A toy robot's left hand, which the child turns at the wrist. It holds nothing. Datum: the wrist's axis and the end face of the forearm.
- The forearm is two shells that close round the wrist. End wall 1.8 mm thick, with a 7.2 mm bore.
- Behind the wall lies a foam friction ring, 6.8 × 10 × 2 mm, to be squeezed by a third.
- Inside, 5.7 mm are free from the axis toward the outer side, and 7.4 mm elsewhere.
- Two stop ribs stand in the outer shell, 5.7 mm or more to either side of the axis and 2.2 mm outward from it, up to 5.25 mm from the end face. The hand should turn 90 degrees each way from palm inward.
- Looks: a half-closed armoured fist with a thumb, black and glossy.
- It will be fallen on.
- 100,000 a year.

Separate fingers would be fragile and hard to mould. I make the four fingers one curl, parted by shallow grooves, with a thumb beside it. The mould's parting follows the curl, so the whole hand comes out in one piece without slides. The thumb's root ends 8.5 mm from the wrist's axis, within the palm's wall: at 8 mm it would stand proud of the wall's inner face and catch the core by up to 0.17 mm. ABS gives gloss and toughness. The palm is a shell of 3 mm, open on the inside of the curl, and pockets core out the thumb and the wrist peg, which would otherwise sink.

The peg has a 7 mm neck in the 7.2 mm bore. A flange of 10.4 mm starts 3.05 mm from the forearm's end face, so it leaves the foam 1.25 mm. The foam then lifts the hand through its 0.1 mm of end play and stands at 1.35 mm, squeezed by a third. The flange cannot pull out once the shells are closed. It just clears the 5.7 mm on the outer side.

A tab on the flange reaches 6.9 mm from the axis, toward the palm, where there is room. It meets one stop rib or the other after a quarter turn. The gate sits on the flange, inside the forearm.

The part in CadQuery (millimetres):

```python
"""Left hand."""

import math
import cadquery as cq

WALL = 1.8
DRAFT = 1.2  # degrees, on shells
RIB_DRAFT = 0.6  # degrees, on bosses, ribs and bores
LINE_W, LINE_DEPTH = 0.6, 0.3  # panel lines

HAND_WALL, FINGERTIP_H = 3, -12
PALM = [(-11, -28), (12.5, -28), (13.5, -7), (8, -2.5), (-7, -2.5), (-11.5, -7)]
PALM_CROWN = [(0, -3, 6.5), (5, -3, 6.5), (0, -21, 11.5)]
PALM_FACET = [(0, -20.5, 11.5), (5, -20.5, 11.5), (0, -27.7, 0)]
PALM_EDGE = [(40, 0), (-17, 0), (-21, -4), (-22.5, FINGERTIP_H), (-60, FINGERTIP_H)]  # (v, h): the curl of the fingers
FINGER_LINES, KNUCKLE_LINES = (-5.2, 0.7, 6.6), (-13.5, -24)  # the fingers are one curl, parted by grooves
KNUCKLE_PLATE = [(-6, -12.7), (9, -12.7), (10, -7), (0, -6)]
THUMB_OUTLINE = [(-8.5, -4.5), (-15.5, -5), (-21, -12), (-21, -16.5), (-17, -17), (-8.5, -12)]  # its root ends within the palm's wall, clear of the core
WRIST_R = 3.5
WRIST_TAB = (6.9, 2.2, 2.2)
RING_GAP = 1.25
WRIST_FLANGE = (WALL + RING_GAP, WALL + RING_GAP + WRIST_TAB[2])


def rectangle(u0, u1, v0, v1):
    return [(u0, v0), (u1, v0), (u1, v1), (u0, v1)]


def tan(degrees):
    return math.tan(math.radians(degrees))


def over(points, wall=0):
    """All that lies over the plane through three points, moved in by wall."""
    a, b, c = (cq.Vector(p) for p in points)
    normal = (b - a).cross(c - a).normalized()
    normal = normal * math.copysign(1, normal.z)
    return cq.Workplane(cq.Plane(a - normal * wall, normal=normal)).rect(200, 200).extrude(100)


def lump(outline, crown, bevel, edges, facets=(), base=0, wall=0):
    """A drafted block under a crown, bevelled along the given edges. With wall: the room inside it; a negative wall gives room round it."""
    top, second, third = (cq.Vector(p) for p in crown)
    up = (second - top).cross(third - top)

    def on_crown(p, down):
        return cq.Vector(p.x, p.y, up.dot(top - p) / up.z - down)

    solid = cq.Workplane("XY", origin=(0, 0, base)).polyline(outline).close()
    if wall:
        solid = solid.offset2D(-wall, "intersection")
    solid = solid.extrude(40, taper=DRAFT).cut(over(crown, wall))
    for points in facets:
        solid = solid.cut(over(points, wall))
    for k in edges:
        a, b = cq.Vector(outline[k]), cq.Vector(outline[(k + 1) % len(outline)])
        out = cq.Vector(b.y - a.y, a.x - b.x, 0).normalized()
        solid = solid.cut(over([on_crown(a, bevel), on_crown(b, bevel), on_crown(a - out * bevel, 0)], wall))
    return solid


def palm(wall=0):
    return lump(PALM, PALM_CROWN, 2, (1, 2, 4, 5), [PALM_FACET], FINGERTIP_H, wall)


def thumb(height, bevel):
    return lump(THUMB_OUTLINE, [(0, 0, height), (1, 0, height), (0, 1, height)], bevel, range(6))


def prism(outline, low, high, more=0):
    """An outline, grown by more, at the height high; it widens by the draft on the way down to low."""
    return (
        cq.Workplane("XY", origin=(0, 0, low))
        .polyline(outline).close()
        .offset2D(more + (high - low) * tan(RIB_DRAFT), "intersection")
        .extrude(high - low, taper=RIB_DRAFT)
    )


def panel_lines():
    fingers = (
        cq.Workplane("XY", origin=(0, 0, FINGERTIP_H))
        .pushPoints([(u, (KNUCKLE_LINES[0] - 30) / 2) for u in FINGER_LINES])
        .rect(LINE_W, KNUCKLE_LINES[0] + 30)
        .extrude(60 - FINGERTIP_H)
    )
    knuckles = (
        cq.Workplane("XY", origin=(0, 0, 2))
        .pushPoints([(1, v) for v in KNUCKLE_LINES])
        .rect(28, LINE_W)
        .extrude(58)
    )
    return fingers.union(knuckles).cut(palm(LINE_DEPTH))


def under_palm():
    return (
        cq.Workplane("YZ")
        .polyline([*PALM_EDGE, (PALM_EDGE[-1][0], -60), (PALM_EDGE[0][0], -60)]).close()
        .extrude(100, both=True)
    )


def make_left_hand():
    """Curled fingers and thumb on a flanged peg; the tab on the flange stops the wrist."""
    (low, high), (out, half, _) = WRIST_FLANGE, WRIST_TAB
    hand = palm().union(prism(KNUCKLE_PLATE, 5, 44).intersect(palm(-0.6)))
    hand = hand.cut(panel_lines()).cut(palm(HAND_WALL)).cut(under_palm())
    hand = hand.union(thumb(3.5, 1.5)).union(thumb(6, 1).mirror("XY"))

    peg = (
        cq.Workplane("XY")
        .polyline([(0, -4.2), (6, -3.8), (6, -0.25), (WRIST_R, -0.1), (WRIST_R, low - 0.05), (5.2, low + 0.05), (5.2, high - 0.15), (0, high + 0.15)])
        .close()
        .revolve(360, (0, 0, 0), (0, 1, 0))
    )
    tab = prism(rectangle(-half, half, low + 0.15, high - 0.25), 4.2, out).mirror("XY")
    hand = hand.union(peg).union(tab)

    # They core out the thumb and the wrist peg.
    hand = hand.cut(prism(THUMB_OUTLINE, -8, 1.5, -2.2))
    return hand.cut(prism(rectangle(-1.2, 1.2, -2.5, low - 0.3), -7, 1.8))


result = make_left_hand()
```
